- The arm that turns a micro servo's rotation into a pull on a steering link.
- Datum: the top of the servo's shaft. The shaft has a 20-tooth spline, 4.8 mm across, 0.25 mm deep and 2.5 mm long, with a chamfered end and a 4.9 mm journal below it; the case's top is 2.7 mm below the datum.
- A 2 × 5 mm screw with a 4.2 mm flange holds the horn. It must enter the shaft by about 4 mm; the pilot hole is 4.7 mm deep.
- Link: 0.9 mm wire, at several radii from about 5 mm out to at least 13 mm.
- 123 N·mm at stall, both ways, so up to 25 N at 5 mm.
- Owners push it on by hand, with 50 N at most. It should not drop off before the screw is in.
- One per servo, packed loose: 200,000 a year.

The link needs a choice of leverage, so the arm has six 1 mm holes, 2 mm apart, from 5 to 15 mm. It is 1.5 mm thick and tapers from 5.3 to 3.5 mm in width. With the link in the last hole, stall gives 8.2 N and about 16 MPa beside the hub, which is light work for PA6-GF30.

The hub is 7 mm across and 4 mm high. Its socket is 2.3 mm deep, so with its floor on the shaft the hub stays 0.4 mm clear of the case. Four of the 20 teeth stand 0.01 mm proud and grip the spline until the screw is in. I estimate 20 to 40 N to push the horn on, to be tested. That is for the sizes as drawn, and the teeth of horn and shaft are each moulded only within 0.02 mm: 0.01 mm less leaves no grip, and without play 0.01 mm more would make the other sixteen grip as well; that would more than double the push and could take it far over 50 N. So the socket has 0.05 mm of play everywhere but on the four teeth, against the 0.04 mm that horn and shaft can close together. The four then carry the load: at stall 54 N together from the torque, and a share of the link's 25 N, so up to 26 N on one tooth and about 52 MPa on its flank, which PA6-GF30 bears. On the four alone, 0.01 mm more still doubles the push, to 40 to 80 N. Before the horn goes into production, these four must be corrected in the socket's core on moulded shafts, 0.01 mm at a time, until horns stay on the smallest shafts by themselves and go on the largest with less than 50 N.

From the outside a 4.8 mm seat sinks the screw's flange by 0.9 mm and leaves a 0.8 mm web. The 5 mm screw then enters the shaft by 4.2 mm, 0.5 mm short of the pilot's end.

The part in CadQuery (millimetres):

```python
"""Horn. Its origin is on the arm's outer face, with the socket up."""

import math
import cadquery as cq

DRAFT = 0.5
LEAD_IN = 0.15
LIP_DRAFT = 5
SPLINE_D = 4.8
SPLINE_TEETH = 20
SPLINE_DEPTH = 0.25
SPLINE_LAND = 0.25  # of the pitch, at crest and root
HORN_HUB_D = 7
HORN_HUB_HEIGHT = 4
HORN_SOCKET = 2.3
HORN_GRIP = (4, 0.01)  # teeth that stand proud and hold it on the spline, by how much
HORN_PLAY = 0.05  # between the spline and the rest of the socket
HORN_WEB = 0.8
HORN_SCREW_CLEAR = 2.2
HORN_HEAD_CLEAR = 4.8
HORN_ARM_THICK = 1.5
HORN_ROOT_WIDTH = 5.3
HORN_TIP_D = 3.5
HORN_HOLE_D = 1
HORN_FIRST_HOLE = 5
HORN_HOLE_PITCH = 2
HORN_HOLES = 6
HORN_EDGE = 0.25
HORN_REACH = HORN_FIRST_HOLE + (HORN_HOLES - 1) * HORN_HOLE_PITCH


def polar(radius, degrees):
    return (radius * math.cos(math.radians(degrees)), radius * math.sin(math.radians(degrees)))


def spline_outline(z, is_socket=False):
    """Shaft and horn share it; in the horn's socket a few teeth stand proud, for a light press, and the rest has play."""
    crest, pitch = SPLINE_D / 2, 360 / SPLINE_TEETH
    root = crest - SPLINE_DEPTH
    land, (gripping, proud) = SPLINE_LAND / 2, HORN_GRIP
    play = HORN_PLAY if is_socket else 0
    aside = math.degrees(play / 2 / crest) / pitch  # half the play sideways, with all of it outward, gives the sloping flanks as much
    corners = []
    for k in range(SPLINE_TEETH):
        flank = [(crest + play, land + aside), (root + play, 0.5 - land + aside)]
        if is_socket and k % (SPLINE_TEETH // gripping) == 0:
            flank = [(crest + play, land), (crest, land), (root - proud, 0.5 - land)]
        corners += [polar(r, (k + part) * pitch) for r, part in flank + [(r, 1 - part) for r, part in reversed(flank)]]
    return cq.Workplane("XY").workplane(offset=z).polyline(corners).close()


horn = (
    cq.Workplane("XY")
    .moveTo(0, -HORN_ROOT_WIDTH / 2)
    .lineTo(HORN_REACH, -HORN_TIP_D / 2)
    .threePointArc((HORN_REACH + HORN_TIP_D / 2, 0), (HORN_REACH, HORN_TIP_D / 2))
    .lineTo(0, HORN_ROOT_WIDTH / 2)
    .close()
    .extrude(HORN_ARM_THICK, taper=DRAFT)
    .faces(">Z")
    .edges()
    .fillet(HORN_EDGE)
)
hub = cq.Workplane("XY").circle(HORN_HUB_D / 2).extrude(HORN_HUB_HEIGHT, taper=DRAFT)
horn = horn.union(hub).faces(">Z").edges().fillet(HORN_EDGE)

# Socket for the 20-tooth spline, with its lead-in, and the seat of the screw
floor = HORN_HUB_HEIGHT - HORN_SOCKET
horn = (
    horn.cut(spline_outline(floor, is_socket=True).extrude(HORN_SOCKET))
    .faces(">Z")
    .workplane(origin=(0, 0, 0))
    .cskHole(HORN_SCREW_CLEAR, SPLINE_D + 2 * LEAD_IN, 120)
)
horn = horn.cut(cq.Workplane("XY").circle(HORN_HEAD_CLEAR / 2).extrude(floor - HORN_WEB, taper=LIP_DRAFT))

# Link holes
link_holes = (
    cq.Workplane("XY")
    .center((HORN_FIRST_HOLE + HORN_REACH) / 2, 0)
    .rarray(HORN_HOLE_PITCH, 1, HORN_HOLES, 1)
    .circle(HORN_HOLE_D / 2)
    .extrude(HORN_ARM_THICK)
)
result = horn.cut(link_holes)
```
